Clean air in a wafer pod is kept in by a seal between door and cover. The door has a ledge 11 mm wide round a raised deck of 238.2 × 247.6 mm with 14.7 mm corners. On the ledge a kerb, 1.3 mm wide and 2.3 mm high, leaves a 2 mm slot beside the deck. The cover's blunt knife edge stops 2.7 mm above the ledge, on a line 7 mm outside the deck. In a carried pod the door may drop by 0.5 mm, and the seal must still touch all round. The closing force should stay under 20 N in all. No glue, no silicone, no pocket that keeps wash water; drying is at 60 °C. It is changed yearly. 10,000 go into new pods each year.

Low force over a metre of sealing line rules out squeezing a solid strip, so this is a lip that bends. It is moulded in a low-outgassing TPE of 50 Shore A.

The foot is 2.4 mm thick and 4.3 mm high. In the 2 mm slot it is squeezed by a sixth, which holds it without glue; its lower edge is chamfered to 1.8 mm so that it starts easily. From the foot's top a lip 1 mm thick reaches out, 9.6 mm over all, past the knife edge by 2.6 mm.

The lip's top lies 4.3 mm over the ledge, so the edge bends it by 1.6 mm. A drop of 0.5 mm leaves 1.1 mm. As a beam 4.6 mm long it gives about 0.01 N/mm, or 10 N round the door; stiffer corners may raise this to 16 N. The space under the lip is open to the outside, so water runs out.

The part in CadQuery (millimetres):

```python
"""Gasket. A lip seal of low-outgassing TPE, 50 Shore A: its solid foot is squeezed in the door's slot, and its lip reaches out under the knife edge."""

import cadquery as cq

LONGER = 9.4
WALL = 3.2
DOME, DOME_R = 128.4, 24  # outside, at the shoulder
BEAD_W = 1.8
SEAL = -WALL + BEAD_W / 2  # the sealing line, from the dome's outside
DECK = SEAL - 7
GASKET_H, FOOT_W, LIP_T, LIP_END = 4.3, 2.4, 1, SEAL + 2.6
FOOT_SLOT = 2


def plate(grow, bottom, top):
    """A rounded plate with the dome's outline, grown by grow."""
    side = 2 * (DOME + grow)
    return (
        cq.Workplane("XY", origin=(0, 0, bottom))
        .rect(side, side + LONGER)
        .extrude(top - bottom)
        .edges("|Z")
        .fillet(DOME_R + grow)
    )


def band(inner, outer, bottom, top):
    """A ring that runs parallel with the dome's foot, from inner to outer outside it."""
    return plate(outer, bottom, top).cut(plate(inner, bottom, top))


# as moulded: fitted, the foot is a sixth thinner, and the knife edge bends the lip down by 1.6 with about 16 N
foot = band(DECK, DECK + FOOT_W, 0, GASKET_H)
foot = foot.faces("<Z").edges(">X").chamfer(FOOT_W - (FOOT_SLOT - 0.2))  # the foot's lead-in, all round

result = foot.union(band(DECK, LIP_END, GASKET_H - LIP_T, GASKET_H))
```
